We need the end piece that joins a flooded motor's magnet ring to its shaft and propeller, 50 a year. Take the shaft's shoulder as datum, with distances running aft. The shaft's seat is 8.03 mm in diameter, and its nut and washer bear at 12 mm. The magnet ring has a 46 mm bore and 53 mm outside, ends at 5 mm, and has two opposite 2 mm pin holes at 2.5 mm. The propeller seats at 8 mm, with a 50.4 mm bore, an 18.3 mm hole in its middle to centre it and two M4 screws 32 mm apart that reach forward to the datum. Square to those screws it has two 6 mm water passages on the same circle. The stator ends 3.5 mm ahead of the datum. Peak torque is 3.2 N m and thrust 250 N, in salt water.

Ring and propeller must run true to the shaft, so this is a turned part, with the ring's seat and the bore cut in one chucking. A 45.96 mm spigot, 5 mm long, enters the ring. A 50 mm rim stops the ring's end, and an 18 mm hub carries the bore on to 12 mm for the nut. The hub also centres the propeller, to within (18.3 - 18) / 2 = 0.15 mm; the rim has 0.2 mm all round.

Torque comes in through two pins at the spigot: 3.2 / (2 x 0.023) = 70 N each. Their holes go 5 mm into the bell. It leaves through the two M4 screws, at 3.2 / (2 x 0.016) = 100 N each. The bell is 8 mm thick there, so the screws have 8 mm of thread and end flush, clear of the stator.

Two 6 mm holes continue the propeller's water passages, so that water can move through the motor and cool it. The material is stainless steel 316, passivated.

The model, in build123d:

```python
"""Rotor bell. z runs aft along the shaft, whose shoulder, the brief's datum, lies at z = 81.5."""

import math
from build123d import *

WEB_BACK = 14
BEARING_WIDTH = 7
SHAFT_SEAT_D = 8
SHAFT_Z = (4, WEB_BACK + BEARING_WIDTH, 81.5, 103.5)  # front, the bearing's shoulder, the bell's shoulder, back
SLIP = 0.04
PIN_D, PIN_ANGLES, RING_PIN = 2, (45, 225), (8, 84)  # length and z; the propeller's hub covers both
RING_PIN_HOLE = 8.5
RING_D, RING_BORE, RING_Z = 53, 46, (31, 86.5)  # its wall carries the magnets' flux from pole to pole
BELL_D, BELL_BACK, BELL_HUB_D, BELL_HUB_BACK, BELL_HOLE_R, BELL_VENT_D = 50, 89.5, 18, 93.5, 16, 6
PROPELLER_SEAT = BELL_HUB_BACK  # of its screws' heads; the propeller itself seats on BELL_BACK


def tan(degrees):
    return math.tan(math.radians(degrees))


def facing(point, normal, x_dir=(0, 1, 0)):
    """A place whose z looks along normal."""
    normal = Vector(normal).normalized()
    x_dir = Vector(x_dir) - normal * normal.dot(Vector(x_dir))
    return Location(Plane(point, x_dir, normal))


def radial(angle, r, z):
    return Rot(0, 0, angle) * facing((r, 0, z), (1, 0, 0))


PROPELLER_SCREWS = [Pos(way * BELL_HOLE_R, 0, PROPELLER_SEAT) for way in (-1, 1)]
RING_PIN_PLACES = [radial(angle, RING_D / 2, RING_PIN[1]) for angle in PIN_ANGLES]


def bore(places, d, depth, proud=1):
    """Cuts a hole at each place, from proud above it to depth below."""
    add([place * Solid.make_cylinder(d / 2, depth + proud, Plane((0, 0, -depth))) for place in places], mode=Mode.SUBTRACT)


def drilled(places, d, depth):
    """Cuts a blind hole at each place, which ends in the drill's point."""
    add([place * turned((0, 1), (d / 2, 1), (d / 2, -depth), (0, -depth - d / 2 / tan(59))) for place in places], mode=Mode.SUBTRACT)


def turned(*points):
    """A body of revolution about z, from (radius, z) corners."""
    return Solid.revolve(Face(Wire.make_polygon([(r, 0, z) for r, z in points])), 360, Axis.Z)


def bell_outline():
    spigot, hub, front, back = (RING_BORE - SLIP) / 2, BELL_HUB_D / 2, SHAFT_Z[2], BELL_HUB_BACK
    return [(spigot - 0.5, front), (spigot, front + 0.5), (spigot, RING_Z[1]), (BELL_D / 2, RING_Z[1]), (BELL_D / 2, BELL_BACK - 0.5), (BELL_D / 2 - 0.5, BELL_BACK),
            (hub, BELL_BACK), (hub, back - 0.5), (hub - 0.5, back)]


with BuildPart() as bell:
    add(turned(*bell_outline(), (SHAFT_SEAT_D / 2, BELL_HUB_BACK), (SHAFT_SEAT_D / 2, SHAFT_Z[2])))
    bore(PROPELLER_SCREWS, 4, 20)
    bore([Rot(0, 0, 90) * place for place in PROPELLER_SCREWS], BELL_VENT_D, 20)
    drilled(RING_PIN_PLACES, PIN_D, RING_PIN_HOLE)

result = bell.part
```
